A robot arm bolts to this plate, which is welded to a cell's steel floor frame. Rented cells move often, so the arm must return to its taught position when it is bolted down again.

The datum is the arm's vertical axis on the plate's top; x points right and y back.

- The arm's foot is 343 mm square. Its four M16 x 55 bolts stand at x ±150, y ±150, with 29 mm of grip above the plate.
- Two locating pins, 12 mm in diameter and 24 long, stand at (156, −116) and (−156, 116). Half their length belongs in the plate. The first is round and places the arm; the second is a diamond pin, relieved along the line between them, and only keeps the arm from turning.
- The arm's rear socket reaches back to y = 287 and must not overhang the plate.
- An overrun puts a short overturning moment of up to 16 kN m on the foot.
- Free floor: x ±350, y −300 to +350.
- 1,500 a year.

The plate must weld well and hold threads, so it is S235, flame cut, then drilled, tapped and reamed.

Each bolt has 55 − 29 = 26 mm of thread to use. The 31.75 mm plate takes all of it, and its through threads need no blind tapping. With two bolts pulling at 300 mm, the overrun loads each with 16,000/(2 x 0.3) = 27 kN, well within an M16.

The outline is 620 x 570 mm with 14 mm corners. It is centred 30 mm behind the axis, so its rear edge lies at y = 315, beyond the socket. A centred plate would end at 285 and leave the socket overhanging.

The pin holes are reamed 12 mm deep from the top. They hold the pins in the plate, so the arm can be lifted off and set back on them.

CAD program (FreeCAD, mm):

```python
"""Floor plate. z = 0 is its underside; the brief's datum lies on its top, at z = 31.75."""

import math
import FreeCAD as App
import Part
from FreeCAD import Vector

LEAD_IN = 0.5


def both(points):
    """The points and their mirror images."""
    return [(s * u, v) for u, v in points for s in (1, -1)]


def tapped(point, m):
    """A through thread at its nominal diameter."""
    return [Part.makeCylinder(m / 2, PLATE_T + 2, Vector(*point, -1))]


def reamed(point, d, depth):
    """A blind reamed hole with its lead-in, pilot and drill point."""
    r, floor = d / 2, PLATE_T - depth
    pilot, end = r - 0.1, floor - 1
    tip = pilot * math.tan(math.radians(20))
    return [
        Part.makeCone(0, pilot, tip, Vector(*point, end - tip)),
        Part.makeCylinder(pilot, floor - end, Vector(*point, end)),
        Part.makeCylinder(r, depth - LEAD_IN, Vector(*point, floor)),
        Part.makeCone(r, r + LEAD_IN + 0.1, LEAD_IN + 0.1, Vector(*point, PLATE_T - LEAD_IN)),
    ]


PLATE, PLATE_T, PLATE_BACK = (620, 570), 31.75, 30
FOOT_BOLTS = both([(150, 150), (150, -150)])
FOOT_DOWEL, FOOT_DOWELS = (12, 24), [(156, -116), (-156, 116)]  # they put the arm back where it was taught

plate = Part.makeBox(*PLATE, PLATE_T, Vector(-PLATE[0] / 2, PLATE_BACK - PLATE[1] / 2, 0))
plate = plate.makeFillet(14, [e for e in plate.Edges if e.BoundBox.ZLength > PLATE_T / 2])

cutters = []
for point in FOOT_BOLTS:
    cutters += tapped(point, 16)
for point in FOOT_DOWELS:
    cutters += reamed(point, FOOT_DOWEL[0], FOOT_DOWEL[1] / 2)

result = plate.cut(cutters).removeSplitter()
Part.show(result)
```
